The heating elements hang from a stainless plate, 136 × 174 mm with 6 mm corners, screwed down on a steel deck inside the heater box. Below the deck is the hot air duct, above it are the electrical terminals. Please design the seal between plate and deck.

From the plate's centre, the deck's opening is 102 × 142 mm with 3 mm corners. What hangs from the plate measures 100.8 × 140 mm and passes through the opening when elements are changed. Six M4 screws clamp the joint, at x = ±61 and y = 0 and ±80 mm, with x along the short side.

The duct's air is at up to 160 °C and 1.4 kPa. If the blower stops, the elements close by can be at 400 °C until a cut-out acts, and the seal has to survive that. The screws must stay tight over years of heating and cooling. One per dryer, 800 dryers a year.

In normal use silicone rubber would stand the 160 °C, but not elements at 400 °C with no air moving. Mica sheet stands both. It also hardly creeps, so the six screws keep their grip through many heating cycles.

Mica yields little, but the joint asks for little. The plate and deck are flat, and 1.4 kPa on the opening lifts with only 0.102 × 0.142 × 1400 = 20 N. A thickness of 1 mm is enough.

The outline is the plate's, 136 × 174 mm. The opening is the deck's, 102 × 142 mm, so the elements and their insulation pass it as they pass the deck. That leaves a band 16 to 17 mm wide. The 4.5 mm screw holes have nearly 5 mm of mica outside them and more inside, toward the hot air.

A steel-rule die cuts it all from sheet in one stroke.

CAD program (CadQuery, mm):

```python
"""Element gasket."""

import cadquery as cq

CLEAR = {3: 3.4, 4: 4.5, 5: 5.5, 6: 6.6, 8: 9, 12: 12.5, 16: 16.4, 20: 20.4}  # clearance holes
DECK_PORT, MICA_T = (102, 142), 1
ELEMENT_PLATE, ELEMENT_SCREWS = (136, 174), (122, 160)


def corners(w, h, at=(0, 0)):
    return [(at[0] + i * w / 2, at[1] + j * h / 2) for i, j in ((-1, -1), (1, -1), (1, 1), (-1, 1))]


def pair(apart):
    return [(-apart / 2, 0), (apart / 2, 0)]


def oblong(w, h, r):
    return cq.Workplane("XY").rect(w, h).extrude(MICA_T).edges("|Z").fillet(r)


PLATE_SCREWS = corners(*ELEMENT_SCREWS) + pair(ELEMENT_SCREWS[0])

result = (
    oblong(*ELEMENT_PLATE, 6)
    .cut(oblong(*DECK_PORT, 3))
    .faces(">Z")
    .workplane(origin=(0, 0, MICA_T))
    .pushPoints(PLATE_SCREWS)
    .hole(CLEAR[4])
)
```
